We need the outermost layer of a kettle's base: the face that stands on the hob and takes up an induction field. The kettle's body is non-magnetic stainless.

Take the underside of the body's floor, at its outer ring, as height zero. The floor rises 0.5 mm from radius 76 to radius 30. Under it lies a 3 mm aluminium disc that follows the floor and fills the space down to your piece. Round the floor the body has a step, radius 86.1 mm at height 0 and 87.0 mm at height 4, leaning outwards at 12 degrees. Above that the body flares out. The step's flank is straight from about 1.7 to 3.5 mm.

The base must fit a 180 mm hob zone and stand without rocking under 5 kg. Washing water must not reach the aluminium. Quantity: 20,000 a year.

An induction hob needs a magnetic face, and a washed one must not rust, so this is 430 stainless. Sheet of 0.5 mm is enough, because the aluminium behind it does the spreading. It is blanked, drawn as a shallow dish and trimmed.

The foot is 170 mm across and the collar 175 mm, inside the 180 mm zone. The collar leans outwards at 12 degrees, parallel to the body's step, with 0.1 mm between them for braze. It ends 3.5 mm above the floor, which gives a lap of 1.9 mm to seal off the aluminium. The corner radius is 1 mm inside, two thicknesses, so the sheet draws without cracking.

The underside rises inwards from radius 76 to a hollow of 0.5 mm, so the kettle stands on its outer ring. Brazing will distort the base, so that hollow is struck again when it is cold.

CAD program (CadQuery, mm):

```python
"""Base cap. Its outer ring stands on the hob at z = 0; the brief's height zero, under the body's floor, is at z = 3.5."""

import math
import cadquery as cq

CAP_R, CAP_H, CAP_FLARE, CAP_CORNER = 87.5, 7, 12, 1.5
CAP_T = 0.5
HOLLOW, HOLLOW_R, RING_R = 0.5, 30, 76  # the base stands on its outer ring


def slope(angle):
    return math.tan(math.radians(angle))


def body(z, shift, rim_r, corner):
    """A solid up to the rim, with its ring at z and the bends of its floor shifted outward."""
    return (
        cq.Workplane("XZ")
        .polyline([
            (0, z + HOLLOW),
            (HOLLOW_R + shift, z + HOLLOW),
            (RING_R + shift, z),
            (rim_r - (CAP_H - z) * slope(CAP_FLARE), z),
            (rim_r, CAP_H),
            (0, CAP_H),
        ])
        .close()
        .revolve(360, (0, 0, 0), (0, 1, 0))
        .faces("<Z")
        .edges(cq.selectors.RadiusNthSelector(-1))
        .fillet(corner)
    )


# the sheet keeps its thickness square to the sloping floor and wall
floor_angle = math.degrees(math.atan2(HOLLOW, RING_R - HOLLOW_R))
bend_shift = CAP_T * slope(floor_angle / 2)
inner_r = CAP_R - CAP_T / math.cos(math.radians(CAP_FLARE))

outside = body(0, 0, CAP_R, CAP_CORNER)
inside = body(CAP_T, bend_shift, inner_r, CAP_CORNER - CAP_T)

result = outside.cut(inside)
```
